This shaft drives one wheel of a robot truck from its differential while the wheel steers and rises. The two joint centres are 120.6 mm apart when the truck stands.

Outer end: a cup on the wheel's axle, bored 11.2 mm. Its mouth starts to open 1.7 mm inboard of the joint's centre, and reaches 15.8 mm diameter at 4 mm. A 3 mm pin crosses the cup through the centre. On the pin sits a hardened barrel, 5.96 mm in diameter and 9 long, which must turn in your part. This joint bends up to 41 degrees.

Inner end: a cup bored 8.2 mm with a 3 mm slot across it. Its mouth starts to open 1 mm outboard of the joint's centre, and reaches 11.4 mm diameter at 4.5 mm. Your end slides in and out there, bends up to 27 degrees, and drives through a 2.5 x 12 mm dowel pin.

The slipper clutch limits torque to 6.7 N m, with shock. Grease and dust. Make 8 a year.

Both ends must tilt inside round cups, so each is a ball on a slender shank, turned in one piece from 42CrMo4. The shank is 4.6 mm: 6.7 N m gives 16 x 6,700 / (π x 4.6³) = 350 MPa in shear, below the 500 or so that the tempered steel bears.

The outer ball is 11 mm, 0.1 mm free a side. It is bored 6 mm for the barrel, and slit 3.2 mm wide from its tip, with deeper reliefs on both sides, so that the 3 mm pin can swing. A 45 degree cone leads from ball to shank. At 41 degrees it passes the edge of the cup's bore by about 0.2 mm.

The floor of each relief slopes at 41 degrees, as the pin does, from the slit's floor 1.4 mm beside the axis out to the cone. The pin clears it by about 0.15 mm. Square reliefs, 5 mm deep from the ball's centre, would leave a neck 2.8 mm thick and about 5.3 deep where they end. As a rectangular bar it would see 6,700 / (0.24 x 5.3 x 2.8²) = 670 MPa in shear, a third over the 500. Hardening lifts that limit, but leaves square corners brittle under shock. With the slope, the neck is 2.8 mm thick only at the slit's floor, where the ball is still about 8.4 deep. There it sees at most 6,700 / (0.27 x 8.4 x 2.8²) = 380 MPa, even without the wider cheeks on both sides of the slit. I cut slit and reliefs with a cutter whose corners are rounded by 0.3 mm, so that no sharp corner runs along their sides.

The inner ball is 7.9 mm, to slide in the 8.2 mm bore. Its cross hole is 0.02 mm under the dowel's size, for a press fit. I harden the shaft for wear, but stop short of that hole so that it can still take the press, and grind the barrel's bore.

CAD program (build123d, mm):

```python
"""Half shaft. The first ball is slit for the joint pin and bored for the barrel; the second carries a drive pin."""

import math
from build123d import *

TYRE_D = 152
AXLE_Z = TYRE_D / 2
SHAFT_Z = 60  # centre shafts and differentials
PRESS = 0.02  # by this much a pressed dowel is larger than its reamed hole
KING_Y = 149
OUTPUT_BALL = 29.5
HALF_SHAFT_L = math.dist((OUTPUT_BALL, SHAFT_Z), (KING_Y, AXLE_Z))
SHAFT_D = 4.6
BALL_D = 7.9
JOINT_BALL_D = 11
DRIVE_PIN_D = 2.5
BARREL_D = 6
JOINT_SLOT = 3.2
CUT = Mode.SUBTRACT
STANDING = (Align.CENTER, Align.CENTER, Align.MIN)
SIDES = (1, -1)
Y = Vector(0, 1, 0)


def block(x, y, z, mode=Mode.ADD):
    """A box between two values of each coordinate; one number stands for that much to either side."""
    spans = [sorted(v) if isinstance(v, tuple) else (-v, v) for v in (x, y, z)]
    with Locations(tuple(sum(s) / 2 for s in spans)):
        Box(*(s[1] - s[0] for s in spans), mode=mode)


def boss(places, way, d, length, mode=Mode.ADD):
    """Cylinders that run from each place along way."""
    with Locations(*[Plane(p, z_dir=way).location for p in (places if isinstance(places, list) else [places])]):
        Cylinder(d / 2, length, align=STANDING, mode=mode)


def bore(places, way, d, depth):
    boss(places, way, d, depth, CUT)


def turned(profile, mode=Mode.ADD):
    """Revolves a closed profile (r, z) about z; (r, z, radius) is reached by an arc, which bulges outward going up if the radius is positive."""
    edges = []
    for a, b in zip(profile[-1:] + profile, profile):
        p, q = Vector(a[0], 0, a[1]), Vector(b[0], 0, b[1])
        if len(b) > 2:
            rise = b[2] - math.copysign(math.sqrt(b[2] ** 2 - (q - p).length ** 2 / 4), b[2])
            edges.append(Edge.make_three_point_arc(p, (p + q) / 2 + Y.cross(q - p).normalized() * rise, q))
        else:
            edges.append(Edge.make_line(p, q))
    revolve(Face(Wire(edges)), Axis.Z, mode=mode)


def ball_end(d):
    """From the flat on a ball's tip, over the ball and down a 45 degree cone to the shank; z from the ball's centre."""
    r, tip = d / 2, d / 2 - 0.3
    return [(math.sqrt(r * r - tip * tip), -tip), (r / math.sqrt(2), r / math.sqrt(2), r), (SHAFT_D / 2, r * math.sqrt(2) - SHAFT_D / 2)]


def ball_shaft(length, first_d):
    """A shaft with a ball at each end, from the first ball's centre."""
    first, (tip, side, neck) = ball_end(first_d), ball_end(BALL_D)
    return [(0, first[0][1]), *first, (neck[0], length - neck[1]), (side[0], length - side[1]), (tip[0], length - tip[1], side[2]), (0, length - tip[1])]


JOINT_SLOT_END, JOINT_WEB, JOINT_BEND = 3.4, 1.4, 41  # the joint bends 41 degrees: full lock at either end of the suspension's travel

with BuildPart() as shaft:
    turned(ball_shaft(HALF_SHAFT_L, JOINT_BALL_D))
    bore((0, -6, 0), Y, BARREL_D, 12)
    block(6, JOINT_SLOT / 2, (-6, JOINT_SLOT_END), CUT)
    for s in SIDES:  # the reliefs' floors slope as the pin does at full bend; the cutter's 0.3 corner radius is not drawn
        with Locations(Location((s * JOINT_WEB, 0, JOINT_SLOT_END), (0, -s * JOINT_BEND, 0))):
            block(6, JOINT_SLOT / 2, (-3, 0), CUT)
    bore((0, -6, HALF_SHAFT_L), Y, DRIVE_PIN_D - PRESS, 12)

result = shaft.part
```
